Design the upper half of a clamp that keeps a corrugated conduit, 45 mm across, on a moving robot arm. It closes at the conduit's centre line on a lower half 84 mm wide and 48 mm long, whose seat lies 34 mm further down and has M6 threads 33 mm to each side of the centre. Fitters open it to lay in new hoses, the conduit tugs lengthwise at every swing, and 60 are needed a year, three to an arm.

An arch does the work with little material: 8.5 mm thick at the crown round a 46 mm bore, with a flat ear on each side. As in any grip on a corrugated conduit, a rib does the holding. It is 2 mm wide and reaches 0.75 mm into a corrugation, so the arch needn't squeeze.

The ears are 6 mm thick. With the 34 mm below them that makes 40, the length of a flanged steel sleeve that stands on the seat and takes the screw's force, so the nylon doesn't creep loose. Holes of 9.4 mm pass the sleeves. Round seats of 14 mm for their flanges cut into the foot of the arch and leave 3.8 mm of wall there.

PA12, laser-sintered: at 60 a year a mould would cost more than the parts.

The part in CadQuery (millimetres):

```python
"""Clamp cap. x runs along the conduit; z = 0 is the lower half's seat, 34 below the conduit's centre line."""

import math

import cadquery as cq

CLAMP_UP = 34
CONDUIT = 45
CLAMP_SCREWS = [(0, -33), (0, 33)]
CLAMP_EAR = 6
LIMITER_D = 9
CONDUIT_RIB = 1.5  # a rib so much narrower than its conduit stands in the corrugation

low = CLAMP_UP
ear_top = CLAMP_UP + CLAMP_EAR
outer_r = CONDUIT / 2 + 9
shoulder = math.sqrt(outer_r**2 - CLAMP_EAR**2)  # where the arch meets the ears

cap = (
    cq.Workplane("YZ")
    .moveTo(-42, low)
    .lineTo(42, low)
    .lineTo(42, ear_top)
    .lineTo(shoulder, ear_top)
    .threePointArc((0, low + outer_r), (-shoulder, ear_top))
    .lineTo(-42, ear_top)
    .close()
    .extrude(24, both=True)
)

# conduit bore, with the rib in the middle
bore = (
    cq.Workplane("XY", origin=(0, 0, CLAMP_UP))
    .polyline([
        (-24, 0),
        (-24, (CONDUIT + 1) / 2),
        (-1, (CONDUIT + 1) / 2),
        (-1, (CONDUIT - CONDUIT_RIB) / 2),
        (1, (CONDUIT - CONDUIT_RIB) / 2),
        (1, (CONDUIT + 1) / 2),
        (24, (CONDUIT + 1) / 2),
        (24, 0),
    ])
    .close()
    .revolve(360, (0, 0, 0), (1, 0, 0))
)

# room for the screw heads above the ears, and the limiter holes
heads = cq.Workplane("XY", origin=(0, 0, ear_top)).pushPoints(CLAMP_SCREWS).circle(14 / 2).extrude(30)
holes = cq.Workplane("XY").pushPoints(CLAMP_SCREWS).circle((LIMITER_D + 0.4) / 2).extrude(ear_top)

result = cap.cut(bore).cut(heads).cut(holes)
```
